Eleven cables with plugs already fitted enter an electronics box through one open wall, and this seal must close it against splashing water after they are plugged in. It drops into a slot 128 mm wide, 5 mm thick and 60 mm high up to the lid, with side and bottom grooves 3 mm deep. From the middle of the slot's floor, 6 mm cables lie 12 mm up at x = -45, -12 and 45; the others lie 38.6 mm up at x = -52.3, -38, -9 and 13 (6 mm), -26.5 (3 mm), 29 (5 mm), and 42 and 53.5 (4 mm). The box rides in a vibrating outdoor machine, and 200 seals are needed a year.

The plugs are larger than their cables, so closed holes will not do. Each hole gets a slit to the nearer edge: the lower row opens downward, the upper row upward. A cable is pressed in from the side, and the seal then slides into its slot.

EPDM sheet of 5 mm fills the slot and stands up to weather. The holes are 0.3 mm smaller than their cables, so each is gripped all round. The seal is 60.4 mm high in a 60 mm slot; the lid squeezes it by 0.4 mm. This spreads the rubber by at most 0.85 mm across the 128 mm, while eight slits of 0.3 mm in the upper row would need 2.4 mm, and each would stay about 0.2 mm open to the splashing water. The slits are therefore plain cuts that remove no rubber; their faces touch, and lid and grooves press them together. The program draws them 0.02 mm wide, only to show where the blade goes. Between neighbouring holes at least 7 mm of rubber remains, enough to keep its shape while cables are pushed in.

Laser cutting suits the outline and the eleven holes, which come from one flat sheet without a tool. The slits are then cut with a blade, since a laser burns away a gap.

CAD program (CadQuery, mm):

```python
"""Right entry seal. x runs from the slot's middle, y points up with the slot's floor at y = 40, and z runs through the thickness."""

import cadquery as cq

RAIL_BOTTOM = 24
BOX = (160, 110, 74)
BOX_FOOT = 2
BOARD_Z = (46, 72.6)
ENTRY_HALF = 64
ENTRY_T = 5
ENTRY_SILL = 40
DRIVE_SOCKETS = {"motor A": (45, 12, 6), "brush": (17, 8, 5), "supply": (-12, 6, 6), "motor B": (-45, 12, 6)}
CONTROL_SOCKETS = {"pump": (54, 2, 4), "left bus": (43, 4, 3), "valve": (29, 6, 4), "left light": (17, 2, 3), "right light": (7, 2, 3), "power": (-11, 14, 6), "right bus": (-31, 4, 3), "head bus": (-43, 4, 3), "sounder": (-54, 2, 3)}
POWER_SOCKETS = {"rear blower": (53.5, 4, 4), "front blower": (42, 4, 4), "battery": (29, 6, 5), "tether": (13, 8, 6), "control": (-9, 14, 6), "stop": (-26.5, 2, 3), "left drive": (-38, 6, 6), "right drive": (-52.3, 6, 6)}
BOX_SOCKETS = {1: (DRIVE_SOCKETS, CONTROL_SOCKETS), -1: ({name: socket for name, socket in DRIVE_SOCKETS.items() if name != "brush"}, POWER_SOCKETS)}
SOCKET_Z = (BOARD_Z[0] + 6, BOARD_Z[1] + 6)

box = -1

# Each lead is pressed in through a slit from the nearer edge. The slits are blade cuts that remove no rubber; they are drawn 0.02 wide only to show where the blade goes.
edges = (ENTRY_SILL, RAIL_BOTTOM + BOX_FOOT + BOX[2] + 0.4)
seal = (
    cq.Workplane("XY")
    .center(0, sum(edges) / 2)
    .rect(2 * ENTRY_HALF, edges[1] - edges[0])
    .extrude(ENTRY_T)
)
for sockets, z, edge in zip(BOX_SOCKETS[box], SOCKET_Z, edges):
    for x, _, d in sockets.values():
        hole = cq.Workplane("XY").center(x, z).circle((d - 0.3) / 2).extrude(ENTRY_T)
        slit = cq.Workplane("XY").center(x, (z + edge) / 2).rect(0.02, abs(edge - z)).extrude(ENTRY_T)
        seal = seal.cut(hole).cut(slit)

result = seal
```
